- Outer side rail of an unpowered 90° roller curve, 300 a year.
- Datum: curve centre, mid-line of the turn, underside of the rail.
- Its back faces the centre at radius 1302 mm. Outside section 20 × 60 × 20 mm, flanges away from the centre, to match neighbouring modules.
- 24 radial axles, 8 mm, 45 mm up, every 3.75° from -43.125° to +43.125°; each clamps the web with 2.5 kN.
- Three cross ties, 16 mm up, at 0° and ±33.75°, held by M12 screws that must centre them. Each brings up to 545 N.
- Parallel to each end face: an M8 coupling bolt 10 mm in, and an 8 mm rod 50 mm in whose cone washer needs a 90° seat, 12 mm wide. Both 12.5 mm up.
- Stands clamp the lower flange at the ends and middle; 1000 N lies between two stands.
- Dry halls. The plating bath takes 1 m.

The arc is about 2 m long, twice what the bath takes, so I start from galvanised DX51D channel and roll it to radius with the flanges outward. Holes are drilled after rolling, so bending cannot pull them out of place.

As a beam the channel has plenty in hand: 1000 × 1023 / 8 / 4000 mm³ = 32 MPa at a tie hole. The 3 mm wall is there for the web, which the loaded ties bend locally.

Axle holes are 8.2 mm. Tie holes are 12.2 mm, close on the M12 screw, so the screw centres the tie. The coupling bolts get 9 mm, which leaves room to line up two modules.

The rods leave the web 2.2° off square. Their 8.2 mm holes are countersunk 90° in line with the rod, not with the web, so a cone washer beds evenly and its nut sits square.

The model, in FreeCAD:

```python
"""Outer rail."""

from math import cos, radians, sin, sqrt
import FreeCAD as App
import Part
from FreeCAD import Vector

TURN = 90
MID_ANGLE = 90
START_ANGLE = MID_ANGLE - TURN / 2
END_ANGLE = MID_ANGLE + TURN / 2
INNER_R = 800
CLEAR_WIDTH = 502  # installation length of the rollers of a 500 track
OUTER_R = INNER_R + CLEAR_WIDTH
ROWS = 24
ROW_PITCH = TURN / ROWS
ROW_ANGLES = [START_ANGLE + (row + 0.5) * ROW_PITCH for row in range(ROWS)]
RAIL_H = 60
RAIL_FLANGE = 20
RAIL_T = 3
AXLE_Z = 45
AXLE_HOLE_D = 8.2
TIE_HOLE_D = 12.2  # close on the M12 screw, so that it centres the tie between two rollers
CONE_SEAT_D = 12  # a countersink of 90 degrees, in line with the coupling rod
COUPLER_HOLE_D = 9  # ISO 273 medium, M8: takes the coupler to the next module
COUPLER_HOLE_SETBACK = 10
COUPLER_Z = 12.5
TIE_Z = 16  # 1.8 clear of the inner rollers, with room for a socket above the flange
TIE_END_ROWS = 3
TIE_ANGLES = [START_ANGLE + TIE_END_ROWS * ROW_PITCH, MID_ANGLE, END_ANGLE - TIE_END_ROWS * ROW_PITCH]
BAR_SETBACK = 50
CONE_D = 13
CONE_RIM_H = 1
CONE_RISE = CONE_RIM_H + (CONE_D - CONE_SEAT_D) / 2


def outward(angle):
    """The level direction away from the curve's centre."""
    return Vector(cos(radians(angle)), sin(radians(angle)), 0)


def radial(angle, radius, z, aside=0):
    """A point on a radial line, or aside of it toward greater angles, and the outward direction."""
    along = outward(angle + 90)
    return outward(angle) * radius + along * aside + Vector(0, 0, z), outward(angle)


ENDS = ((START_ANGLE, 1), (END_ANGLE, -1))  # each end face, and the way from it into the bed


def near_ends(radius, setback):
    """The two places on that radius that lie so far from an end face; their direction is parallel to it."""
    return [radial(angle, sqrt(radius**2 - setback**2), COUPLER_Z, way * setback) for angle, way in ENDS]


def rail_holes(radius):
    """Place and diameter of every plain hole in a web, on its face of that radius."""
    holes = [(radial(angle, radius, AXLE_Z), AXLE_HOLE_D) for angle in ROW_ANGLES]
    holes += [(radial(angle, radius, TIE_Z), TIE_HOLE_D) for angle in TIE_ANGLES]
    return holes + [(place, COUPLER_HOLE_D) for place in near_ends(radius, COUPLER_HOLE_SETBACK)]


def cone_seats(radius, side):
    """Where the coupling rods leave a web, facing away from the rollers."""
    return [(point, axis * side) for point, axis in near_ends(radius + side * RAIL_T, BAR_SETBACK)]


radius = OUTER_R
side = 1

web_r = radius + side * RAIL_T
flange_r = radius + side * RAIL_FLANGE
profile = [
    (radius, 0),
    (radius, RAIL_H),
    (flange_r, RAIL_H),
    (flange_r, RAIL_H - RAIL_T),
    (web_r, RAIL_H - RAIL_T),
    (web_r, RAIL_T),
    (flange_r, RAIL_T),
    (flange_r, 0),
]
points = [outward(START_ANGLE) * r + Vector(0, 0, z) for r, z in profile]
section = Part.Face(Part.makePolygon(points + points[:1]))
channel = section.revolve(Vector(0, 0, 0), Vector(0, 0, 1), TURN)

cutters = []
for (point, axis), diameter in rail_holes(radius):
    cutters.append(Part.makeCylinder(diameter / 2, 4 * RAIL_T, point - axis * (2 * RAIL_T), axis))
for point, axis in cone_seats(radius, side):
    top = point + axis * CONE_RISE
    sink_r = CONE_SEAT_D / 2 + CONE_RISE
    drill = Part.makeCylinder(AXLE_HOLE_D / 2, 2 * RAIL_T, top, axis * -1)
    sink = Part.makeCone(sink_r, 0, sink_r, top, axis * -1)  # 90 degrees
    cutters.append(drill.fuse(sink))

result = channel.cut(cutters)
Part.show(result)
```
